The piece carries 63 A from an 8 mm socket sleeve to a stripped copper core of 6 to 16 mm². Its datum is the shoulder that rests on a 3 mm insulating floor with an 8.1 mm hole, countersunk at 90° to 8.9 mm on the shoulder's side. From there the contact reaches 69 mm forward. The core arrives from behind and has to be clamped with a tool worked from the side, but a housing wall hides everything up to 18.5 mm behind the shoulder. Neighbouring terminals stand 21.5 mm away, centre to centre, and need 5.5 mm of clearance. The terminal must not turn in its pocket. Plugging pushes or pulls with 55 N, and 120,000 are needed each year.

Any joint between pin and clamp would make heat, so both are one piece. Free-cutting brass hexagon bar suits automatic turning at 120,000 a year, and the flats left on the barrel stop it turning. Nickel plating protects the contact.

The shank is 7.95 mm, just under the sleeve's nominal size: 49.6 mm², or 1.27 A/mm². Its tip has a 2.5 mm radius to find the sleeve.

The barrel is 13 mm across flats and 37 mm long, with a core hole 6.8 mm wide and 20 mm deep. The hole sits 1.5 mm off centre, away from the screws, so they get 4.6 mm of thread and 1.6 mm of wall remains behind the core. Two M6 screws at 23 and 31.5 mm from the shoulder press the core against that wall; the first clears the housing by 1.5 mm.

The part in build123d (millimetres):

```python
"""Phase pin."""

from math import sqrt
from build123d import *

SHROUD_DEPTH = 67
PHASE_D = 8
PIN_REACH = 66
TIP_R, ROOT_R, CHAMFER = 2.5, 0.4, 0.5
PIN_UNDER = 0.05  # plated pins stay under the standard's size
FLANGE_Z = 66.5
FLANGE_T = 3.5
SMALL_SCREW_D = 2.9
BARREL_AF, BARREL_L, WIRE_D, WIRE_DEPTH = 13, 37, 6.8, 20  # 6 to 16 mm2
WIRE_OFF = 1.5
CLAMP_D = 6
CLAMP_ZS = (23, 31.5)
PILOT_CLAMP_D = 3
PITCH = {CLAMP_D: 1, PILOT_CLAMP_D: 0.5, SMALL_SCREW_D: 1.3}
TAP_RUN_OUT = 1.5  # pitches drilled past the tap
FLOOR_AT = FLANGE_Z + FLANGE_T
FLOOR_T = FLOOR_AT - SHROUD_DEPTH


def section(*corners):
    """A face in the plane of the axis through corners (r, z) or (r, z, fillet radius)."""
    with BuildSketch(Plane.XZ) as sketch:
        Polygon(*[c[:2] for c in corners], align=None)
        for r, z, radius in (c for c in corners if len(c) == 3):
            fillet(sketch.vertices().sort_by_distance((r, z, 0))[0], radius)
    return sketch.sketch


UP = (Align.CENTER, Align.CENTER, Align.MIN)
DOWN = (Align.CENTER, Align.CENTER, Align.MAX)


def contact(d, reach, barrel_af, barrel_l, wire_d, wire_depth, wire_off, clamp_d, clamp_zs, tap_past=0):
    """A pin and its pillar terminal in one piece of hexagon bar; the origin is at the shoulder."""
    tip, r, core_d = -reach - FLOOR_T, barrel_af / sqrt(3), clamp_d - PITCH[clamp_d]
    with BuildPart() as pin:
        with BuildSketch(Plane.XY.offset(tip)):
            RegularPolygon(r, 6, rotation=30)
        extrude(amount=barrel_l - tip)
        revolve(section((0, tip), (d / 2, tip, TIP_R), (d / 2, 0, ROOT_R), (r - CHAMFER, 0), (r + CHAMFER, 2 * CHAMFER),
                        (r + CHAMFER, barrel_l - 2 * CHAMFER), (r - CHAMFER, barrel_l), (0, barrel_l)), Axis.Z,
                mode=Mode.INTERSECT)
        with Locations((-wire_off, 0, barrel_l - wire_depth)):
            Cylinder(wire_d / 2, wire_depth, align=UP, mode=Mode.SUBTRACT)
            Cone(0, wire_d / 2, 0.3 * wire_d, align=DOWN, mode=Mode.SUBTRACT)
        with Locations(*[Plane((-wire_off - tap_past, 0, z), z_dir=(1, 0, 0)) for z in clamp_zs]):
            Cylinder(clamp_d / 2, barrel_af, align=UP, mode=Mode.SUBTRACT)
            with Locations((0, 0, -TAP_RUN_OUT * PITCH[clamp_d])):
                Cylinder(core_d / 2, barrel_af, align=UP, mode=Mode.SUBTRACT)
                Cone(0, core_d / 2, 0.3 * core_d, align=DOWN, mode=Mode.SUBTRACT)
    return pin.part


TERMINAL = (BARREL_AF, BARREL_L, WIRE_D, WIRE_DEPTH, WIRE_OFF, CLAMP_D, CLAMP_ZS)
PHASE_PIN = (PHASE_D - PIN_UNDER, PIN_REACH, *TERMINAL)

result = contact(*PHASE_PIN)
```
